The vertical unit of a soldering robot needs a lid that also ties its sheet covers together. Datum: the middle of the back plate's rear face, at its top edge; x right, y rearwards, z up.

The back plate is 8 mm thick (y = -8 to 0) and has M4 threads in its top edge at x = -26 and 42, y = -4. The front cover's inside faces are at x = ±57.5 and y = -103.5, with 10 mm bevels at the front corners. Its screw holes are at y = -85 on both sides. The rear hood's inside is at y = 118.5, its holes at y = 15 and 100 on both sides. All these are for M3 at z = 4.

On the left a feeder's mounting plate bolts on with M4 at y = -30, z = 4, and pulls outwards with about 40 N. A motor reaches up to z = -0.8. 300 a year.

Seven screws enter this lid from its sides, so its edge has to hold threads. A folded sheet would need flanges and nuts all round. I mill it from 8 mm 6061 plate: an M4 thread in the middle of the edge then keeps 2 mm above and below it, and M3 keeps 2.5 mm.

The outline follows the covers from inside with about 0.2 mm of play at front and rear, 115 mm wide and 221.6 mm long, with the two bevels at the front. The sheets then lie against a solid edge and pull square as they are screwed on.

The underside stays flat, since the motor leaves only 0.8 mm. Two counterbored M4 screws hold the plate on the back plate's edge, with their heads sunk. Alone they would let the long ends tip, but the covers hold those. The feeder's 40 N is small for one M4 thread 8 mm deep. The plate is anodised.

The model, in FreeCAD:

```python
"""Z top plate. The brief's datum lies at x = 0, y = 0, z = 792 here; the axes run the same way."""

import FreeCAD as App
import Part
from FreeCAD import Vector

X, Z = Vector(1, 0, 0), Vector(0, 0, 1)

SHEET = 1.52
PITCH = {2: 0.4, 3: 0.5, 4: 0.7, 5: 0.8, 6: 1, 8: 1.25}  # ISO 261 coarse
CLEAR = {2: 2.4, 3: 3.4, 4: 4.5, 5: 5.5, 6: 6.6, 8: 9}  # ISO 273 medium
SINK = {3: 6.5, 4: 8.2, 5: 9.5}  # counterbores for ISO 4762
MOTOR_L, BRAKE_L = {"Table": 56, "Gantry": 76}, 38
Z_HALF, Z_DEPTH, Z_LOW, Z_TOP, Z_BEVEL, WALL = 59, 105, 486, 800, 10, 8
Z_IN = Z_HALF - SHEET
TOP_SCREWS = [Vector(x, -WALL / 2, Z_TOP) for x in (-26, 42)]
COVER_SCREWS = [(-WALL / 2, 530), (-WALL / 2, 575), (-85, Z_LOW + WALL / 2), (-85, Z_TOP - WALL / 2)]  # y, z on each side
HOOD_DEPTH = MOTOR_L["Gantry"] + BRAKE_L + 6
HOOD_SCREWS = [(15, Z_TOP - WALL / 2), (100, Z_TOP - WALL / 2)]
MOUNT_SCREWS = [(-WALL / 2, 690), (-WALL / 2, 748), (-30, Z_TOP - WALL / 2)]  # y, z


def mirrored(*corners):
    """The corners of one half, followed by their mirror images across the v axis."""
    return [*corners, *[(-u, v) for u, v in reversed(corners)]]


def drill(part, points, out, d, depth):
    """Holes from points on a face that looks along out."""
    return part.cut([Part.makeCylinder(d / 2, depth, p, out * -1) for p in points])


def tap(part, points, out, m, depth):
    part = drill(part, points, out, m, depth)
    return drill(part, points, out, round(m - PITCH[m], 1), depth + 2 * PITCH[m])


def counterbore(part, points, out, m, sink, depth):
    part = drill(part, points, out, CLEAR[m], depth)
    return drill(part, points, out, SINK[m], sink)


def side_taps(part, spots, m, depth, hands=(-1, 1)):
    for hand in hands:
        part = tap(part, [Vector(hand * Z_IN, y, z) for y, z in spots], X * hand, m, depth)
    return part


def z_room(rear, radius, low, high):
    """The room inside the Z cover, between two heights."""
    front, bevel = SHEET + 0.2 - Z_DEPTH, Z_BEVEL - 0.4
    corners = mirrored((Z_IN - bevel, front), (Z_IN, front + bevel + 0.4), (Z_IN, rear))
    points = [Vector(x, y, low) for x, y in corners]
    room = Part.Face(Part.makePolygon(points + points[:1])).extrude(Z * (high - low))
    rear_corners = [
        e for e in room.Edges
        if abs(e.CenterOfMass.y - rear) < 1e-4 and abs(abs(e.CenterOfMass.x) - Z_IN) < 1e-4
    ]
    return room.makeFillet(radius, rear_corners)


plate = z_room(HOOD_DEPTH - SHEET - 0.2, 2.5, Z_TOP - WALL, Z_TOP)
plate = counterbore(plate, TOP_SCREWS, Z, 4, 4.2, WALL)
plate = side_taps(plate, [COVER_SCREWS[3], *HOOD_SCREWS], 3, 6)
plate = side_taps(plate, MOUNT_SCREWS[2:], 4, 8, [-1])

result = plate.removeSplitter()
Part.show(result)
```
